A spin coater's main regulator sends clean, dry gas at 414 kPa through one 4 mm tube, and this block shares it among four more. One tube leaves to the left and one to the right, while the other two and the feed come from below; all five have straight M5 push-in fittings, 10 mm across flats, with a 2.5 mm bore. It sits on the front of an upright 2 mm panel with two 4.5 mm holes, level and 42 mm apart, whose screws are turned from behind and reach 6 mm into the block; a pressure switch begins 30 mm above the holes, and the yearly need is 40.

Five ports on one bore replace a chain of tees. The block is milled from 6061 bar, 64 × 18 × 20 mm, and left bare, which suits dry gas and a run of 40.

The bore runs from end to end at 4.2 mm, the tapping size for M5, so the two end ports need only their threads. Its 13.9 mm² is almost three times the 4.9 mm² of a fitting, so the fittings set the flow and not the block.

The three lower ports are 14 mm apart. A 10 mm hexagon measures 11.5 mm over its corners, which leaves 2.5 mm between neighbours when one is turned.

The M4 holes for the panel's screws are blind, threaded 7 mm and drilled 9.1 mm deep. The bore lies 14 mm from the panel, so 2.8 mm of metal stays between it and these holes. A bore in the middle of the block, 10 mm from the panel, would meet them and leak along the screws.

CAD program (OpenSCAD, mm):

```openscad
// Gas distributor. Five M5 ports on one gallery.
// Drawn lying on its back: the panel is z = 0, and +y is up once it is mounted.

$fn = 96;
eps = 0.01;

PITCH = [[4, 0.7], [5, 0.8]];
PORT_THREAD = 6;
DISTRIBUTOR = [64, 18, 20];
DISTRIBUTOR_SCREWS = [[-21, 0], [21, 0]];
DISTRIBUTOR_Z = 14;
FRONT_PORTS = [-14, 0, 14];

function pitch(m) = lookup(m, PITCH);

module slab(w, d, r, h) {
    linear_extrude(h)
        offset(r = r)
            square([w - 2 * r, d - 2 * r], center = true);
}

// Drills along +z, starting just outside the face.
module drill(d, depth) {
    translate([0, 0, -eps])
        cylinder(d = d, h = depth + eps);
}

// Blind threads, drilled three pitches deeper.
module tap(m, depth) {
    drill(m, depth);
    drill(m - pitch(m), depth + 3 * pitch(m));
}

w = DISTRIBUTOR[0];
h = DISTRIBUTOR[1];
t = DISTRIBUTOR[2];

difference() {
    slab(w, h, 2, t);

    // Gallery, which is also the pilot hole of both end ports
    translate([-w / 2, 0, DISTRIBUTOR_Z])
        rotate([0, 90, 0])
            drill(5 - pitch(5), w + eps);

    // End ports
    for (side = [-1, 1])
        translate([side * w / 2, 0, DISTRIBUTOR_Z])
            rotate([0, -side * 90, 0])
                drill(5, PORT_THREAD);

    // Lower ports, in the -y face
    for (x = FRONT_PORTS)
        translate([x, -h / 2, DISTRIBUTOR_Z])
            rotate([-90, 0, 0])
                tap(5, PORT_THREAD);

    // Mounting screws, from the panel's side
    for (at = DISTRIBUTOR_SCREWS)
        translate(at)
            tap(4, 7);
}
```
